A tracked robot's battery door has no hinge: it stands on two supports at its lower edge, is tipped shut and is latched at the top. Take as datum the lower outer edge of the front wall, which leans 30° forward as it rises; the hull's floor ends directly below it, with its underside 5 mm lower. Wall and floor are 5 mm sheet of 5052 aluminium. The shut door is 8 mm thick, with its inner face 4 mm off the wall and its lower edge square out from the datum, and it can be lifted 13 mm up the slope to free it. Each support carries half of the 1.3 kg door and about 60 N outward, when the battery slides against it on a ramp. When the robot tops a kerb, its weight may land here, up to 1,000 N each. The ground is 80 mm below the datum; keep 55 mm clear of it. Fifty are needed a year.

The whole function lies in one side view, so the hook is a 12 mm slice of 5052, laser-cut and welded under the hull.

Its seat carries 6.5 mm of the door's 8 mm edge. In front of it a face rises 6 mm square to the seat and holds the door in. It then slopes away by 3 mm over the next 6 mm, so that the door finds its place when it is set down at an angle. The lip is 12 mm high in all, so lifting the door 13 mm frees it.

Behind the seat a 60 mm tail lies flat against the floor. It gives the weld its length and tapers from about 12 mm to 4 mm, so the hook slides over a kerb instead of catching when the robot backs. When it drives ahead, the hook's front leads: its lowest 5 mm are rounded, but above them it is as steep as the front wall, and an edge that meets it there can catch. Ground loads mostly press the tail against the hull, since the lowest point lies only about 8 mm ahead of the floor's end. The lowest point is 62 mm above the ground. Tumbling takes the sharp edges off.

The part in CadQuery (millimetres):

```python
"""Door hook, drawn in side view: x runs forward, y up from the ground, z across the robot.
The brief's datum lies at x = 515, y = 80. The chin is the leaning front wall."""

from math import cos, radians, sin
import cadquery as cq

THICK_GAP = 4
HULL_T = 5
HULL_LOW = 75
WALL_T = 12
CHIN_Y, CHIN_LEAN = 515, 30  # the front leans back to the floor, so that the tracks meet a step first
DOOR_T = 8
DOOR_FACE = THICK_GAP + DOOR_T


def chin(up, out=0):
    """x and y, in the side view, of a point so far up the chin and out from it."""
    c, s = cos(radians(CHIN_LEAN)), sin(radians(CHIN_LEAN))
    return CHIN_Y + up * s + out * c, HULL_LOW + HULL_T + up * c - out * s


hook = (
    cq.Workplane("XY")
    .polyline([
        (CHIN_Y - 60, HULL_LOW),
        (CHIN_Y + 1, HULL_LOW),
        chin(0, THICK_GAP + 1.5),
        chin(0, DOOR_FACE),
        chin(6, DOOR_FACE),
        chin(12, DOOR_FACE + 3),
        chin(12, DOOR_FACE + 9),
        chin(-9, DOOR_FACE + 9),
        (CHIN_Y - 60, HULL_LOW - 4),
    ])
    .close()
    .extrude(WALL_T)
    .edges(cq.selectors.NearestToPointSelector((*chin(12, DOOR_FACE + 9), WALL_T / 2)))
    .fillet(3)
    .edges(cq.selectors.NearestToPointSelector((*chin(-9, DOOR_FACE + 9), WALL_T / 2)))
    .fillet(10)
)

result = hook
```
